- Joins the two stacked modules of a morphing-wing truss, with limbs on both faces.
- Section: supercritical, 18% thick, chord 570 mm. Datum: leading edge, x to the tail.
- Four pairs of strut clevises stand back to back. Shared M3 screws: (80.45, 28.65), (75.55, 33.35), (75.55, -28.65), (80.45, -33.35), (323.45, 29.65), (318.55, 34.35), (318.55, -29.65), (323.45, -34.35). Shared 2 mm dowels: (82, -27), (74, 27), (317, -36), (325, 36).
- Diagonal clevises below: M3 at (85, ±3.55), (301.66, 39.02), (304.66, 32.59); dowels (89, 0), (299.53, 34.11).
- Diagonal clevises above: M3 at (101, 20.55), (101, 13.45), (304.66, -32.59), (301.66, -39.02); dowels (105, 17), (299.53, -34.11).
- Two angle tabs on top take M3 screws at x 173.5 and 258.5, y ±30.
- Grommets at (38, 0) and (367, 3) need 42 mm holes.
- Struts load it with up to 220 N each. Two a year, indoors.

Because the strut clevises stand back to back, much of a strut's force passes from one clevis to the other through the plate. Their eight screw holes are therefore plain 3.4 mm holes: the screws clamp the plate between two clevises and need no seat in it.

The diagonal clevises share no screws with the other face. Their screws come through from the far face, so four holes are countersunk from above and four from below. At the rear, a strut clevis on the far face reaches over these heads, from x 295 to 330, so they must lie flush and the diagonal clevises are screwed on first. A countersunk M3 head takes 1.7 mm of depth, which a 3 mm plate holds with 1.3 mm to spare.

I use 7075-T6 for its strength at that thickness. The plate is laser-cut, with the dowel holes brought to 1.98 mm for a press fit. The tabs' screws go into M3 threads in the plate itself, six turns deep, so no nuts are needed underneath. The 42 mm holes leave about 12 mm of plate above and below the front one.

CAD program (CadQuery, mm):

```python
"""Middle rib."""

import cadquery as cq

CLEAR = {2: 2.2, 2.5: 2.7, 3: 3.4, 4: 4.5, 5: 5.5, 6: 6.6}
SINK = 2.24  # head of an ISO 10642 screw, in diameters
RIB_T, TAIL_T = 3, 2.5
SECTION = [(0.9, 0.031), (0.8, 0.052), (0.7, 0.069), (0.6, 0.081), (0.5, 0.087), (0.4, 0.089), (0.3, 0.088), (0.2, 0.083), (0.1, 0.069), (0.05, 0.055), (0.02, 0.039), (0.005, 0.021), (0, 0),
           (0.005, -0.021), (0.02, -0.039), (0.05, -0.054), (0.1, -0.068), (0.2, -0.085), (0.3, -0.092), (0.4, -0.091), (0.5, -0.084), (0.6, -0.066), (0.7, -0.042), (0.8, -0.017), (0.9, 0.001)]
CHORD = {"root": 630, "middle": 570, "tip": 498}
CABLE_HOLES = {"root": [(36, 1, 54), (404, 2, 54)], "middle": [(38, 0, 42), (367, 3, 42)], "tip": [(322, 3, 36)]}  # x, y, diameter
TAB_XS = (166, 251)
TAB_HOLE_X = 7.5
TAB_HOLE_Y = 30
BALL_H = 14
CLEVIS_HOLE = (2.45, 2.35)  # two M3 screws on a diagonal
TILT_HOLE = (9, 3.55)
TILT_TURN = 25
TILT_PITCH = 26  # from the rear strut, with room for its nut
DOWEL_D = 2
DOWEL_FIT = 0.02
DOWEL_AT = 4
TILT_DOWEL_AT = 5
SPARS = {"root": (82, 352, 36, 36), "middle": (78, 321, 31, 32), "tip": (65, 283, 26, 26)}  # front x, rear x, half the spacing in front and behind
NOSE_DIAGONAL = {("root", 1): (93, 4), ("middle", -1): (94, 0), ("middle", 1): (110, 17), ("tip", -1): (83, 13)}


def clevises(rib, face):
    """The six clevises on the upper (1) or lower (-1) face of a rib: name, kind, ball's x and y, and the way that the pin's head points."""
    front, rear, front_y, rear_y = SPARS[rib]
    crossways = (rib, face) == ("root", 1)
    return [("front pair", "double", front, face * front_y, 0), ("front strut", "single", front, -face * front_y, -90 if crossways else 180),
            ("rear pair", "double", rear, face * rear_y, 180), ("rear strut", "single", rear, -face * rear_y, 0),
            ("front diagonal", "tilted", *NOSE_DIAGONAL[rib, face], 180), ("rear diagonal", "tilted", rear - TILT_PITCH, -face * rear_y, -face * TILT_TURN)]


def seat(face, x, y, way):
    """A clevis's place on its rib, at the ball, with z pointing away from the rib."""
    ball = cq.Vector(x, y, RIB_T + BALL_H if face > 0 else -BALL_H)
    return cq.Location(ball, cq.Vector(0, 0, 1), way) * cq.Location(cq.Vector(0, 0, 0), cq.Vector(1, 0, 0), 90 - 90 * face)


def spot_on_rib(place, spot):
    x, y, _ = (place * cq.Location(cq.Vector(*spot, 0))).toTuple()[0]
    return x, y


def base_holes(kind):
    if kind == "tilted":
        return [(TILT_HOLE[0], side * TILT_HOLE[1]) for side in (-1, 1)]
    return [(side * CLEVIS_HOLE[0], side * CLEVIS_HOLE[1]) for side in (-1, 1)]


def dowel_spot(kind):
    """Clevises that stand back to back share one dowel."""
    return (TILT_DOWEL_AT, 0) if kind == "tilted" else (DOWEL_AT, -DOWEL_AT)


FACES = {"root": [1], "middle": [-1, 1], "tip": [-1]}


def rib_screws(rib):
    """The screw holes of a rib: x, y and the face that is countersunk, or 0 where a screw passes from clevis to clevis."""
    holes = []
    for face in FACES[rib]:
        for _, kind, x, y, way in clevises(rib, face):
            shared = rib == "middle" and kind != "tilted"
            if not (shared and face > 0):
                spots = [spot_on_rib(seat(face, x, y, way), spot) for spot in base_holes(kind)]
                holes += [(round(px, 2), round(py, 2), 0 if shared else -face) for px, py in spots]
    return holes


def rib_dowels(rib):
    spots = [spot_on_rib(seat(face, x, y, way), dowel_spot(kind)) for face in FACES[rib] for _, kind, x, y, way in clevises(rib, face)
             if not (rib == "middle" and face > 0 and kind != "tilted")]
    return [(round(px, 3), round(py, 3)) for px, py in spots]


TAB_SCREWS = [(x + TAB_HOLE_X, side * TAB_HOLE_Y) for x in TAB_XS for side in (-1, 1)]


def rib_outline(rib):
    chord = CHORD[rib]
    return [(chord, TAIL_T), *((chord * x, chord * y) for x, y in SECTION), (chord, 0)]


UPPER = cq.Workplane("XY", origin=(0, 0, RIB_T))
LOWER = cq.Workplane(cq.Plane(origin=(0, 0, 0), xDir=(1, 0, 0), normal=(0, 0, -1)))  # its y points to -y


def rib_plate(rib):
    plate = cq.Workplane("XY").spline(rib_outline(rib)).close()
    for x, y, d in CABLE_HOLES[rib]:
        plate = plate.moveTo(x, y).circle(d / 2)
    plate = plate.extrude(RIB_T)

    screws = rib_screws(rib)
    through = [(x, y) for x, y, face in screws if face == 0]
    upper = [(x, y) for x, y, face in screws if face > 0]
    lower = [(x, -y) for x, y, face in screws if face < 0]
    if through:
        plate = plate.copyWorkplane(UPPER).pushPoints(through).hole(CLEAR[3])
    if upper:
        plate = plate.copyWorkplane(UPPER).pushPoints(upper).cskHole(CLEAR[3], 3 * SINK, 90)
    if lower:
        plate = plate.copyWorkplane(LOWER).pushPoints(lower).cskHole(CLEAR[3], 3 * SINK, 90)
    return plate.copyWorkplane(UPPER).pushPoints(rib_dowels(rib)).hole(DOWEL_D - DOWEL_FIT)


result = rib_plate("middle").copyWorkplane(UPPER).pushPoints(TAB_SCREWS).hole(3)  # M3
```
